- Sets the end play of a cam shaft's tapered roller bearing from outside the case, and carries the shaft's seal.
- Depths are in mm from the ring's outer face, when set.
- Holder around it: M56 × 1.5 thread, then a flat step 8 deep, then a 40 bore.
- Bearing cup in that bore: 40 outside, back 12 deep. The bearing's cage may stand out behind the cup and must not rub.
- Seal: 16 × 28 × 7, flush with the face.
- The shaft, 17 at most, turns inside.
- Thrust from the cup: 650 N outward, coming and going with every step. The setting mustn't drift.
- No oil may pass between ring and holder.
- Need: 1,200 a year.

A pulsing thrust could work a plain threaded ring loose, so this one is locked. Four M5 holes on a 47 mm circle first take a pin spanner. Set screws in them then press on the holder's step, 1 mm behind the ring, and jam the M56 thread.

The thread is 7 mm long. Behind it a 39.97 mm nose slides in the bearing's bore and reaches the cup 12 mm down. A groove in the nose, 1.15 mm deep, squeezes a 1.5 mm O-ring by 23%. The nose is hollowed to 33 mm over its last 2 mm, to clear the cage.

The seal sits in a 28 mm bore against a shoulder. The 24 mm hole below leaves at least 3.5 mm round the shaft.

Everything is round apart from four holes, so the ring is turned from C45, drilled, tapped and blackened.

The part in CadQuery (millimetres):

```python
"""Preload ring. Its four holes take a pin spanner, and then the lock screws."""

import cadquery as cq

BEARING_30203 = (17, 40, 13.25, 12, 11)  # ISO 355: bore, outside, width, cone, cup
CAGE_ROOM_D, CAGE_ROOM = 33, 2  # behind the cup of a 30203
INPUT_SEAL = (16, 28, 7)
GROOVE_W = 2
GROOVE_DEPTH = 1.15
SLIP = 0.03
BREAK = 0.5
CHAMFER = 1
RING_M, RING_PCD, RING_SCREW_M = 56, 47, 5
RING_T = 7
RING_L = 12
RING_BORE = 24
SMALL_CUP_D = BEARING_30203[1]

# (diameter, z) corners of the half section
RING_OUTSIDE = [(SMALL_CUP_D - SLIP, -RING_L), (SMALL_CUP_D - SLIP, -RING_T), (RING_M, -RING_T), (RING_M, 0)]
RING_INSIDE = [(INPUT_SEAL[1], 0), (INPUT_SEAL[1], -INPUT_SEAL[2]), (RING_BORE, -INPUT_SEAL[2]),
               (RING_BORE, CAGE_ROOM - RING_L), (CAGE_ROOM_D, CAGE_ROOM - RING_L), (CAGE_ROOM_D, -RING_L)]
RING_GROOVE = RING_L - GROOVE_W

ring = (
    cq.Workplane("XZ")
    .polyline([(d / 2, z) for d, z in RING_OUTSIDE + RING_INSIDE])
    .close()
    .revolve(360, (0, 0, 0), (0, 1, 0))
)

# Both rims of the flange, the mouth of the seal bore, and the lead-in of the spigot
ring = ring.edges(cq.selectors.RadiusNthSelector(-1)).chamfer(CHAMFER)
ring = ring.faces(">Z").edges(cq.selectors.RadiusNthSelector(0)).chamfer(BREAK)
ring = ring.faces("<Z").edges(cq.selectors.RadiusNthSelector(-1)).chamfer(0.3)

# O-ring groove
groove = (
    cq.Workplane("XY", origin=(0, 0, -RING_GROOVE - GROOVE_W / 2))
    .circle((SMALL_CUP_D + 1) / 2)
    .circle(SMALL_CUP_D / 2 - GROOVE_DEPTH)
    .extrude(GROOVE_W)
)
ring = ring.cut(groove)

result = (
    ring.faces(">Z")
    .workplane(origin=(0, 0, 0))
    .polarArray(RING_PCD / 2, 0, 360, 4)
    .hole(RING_SCREW_M)
)
```
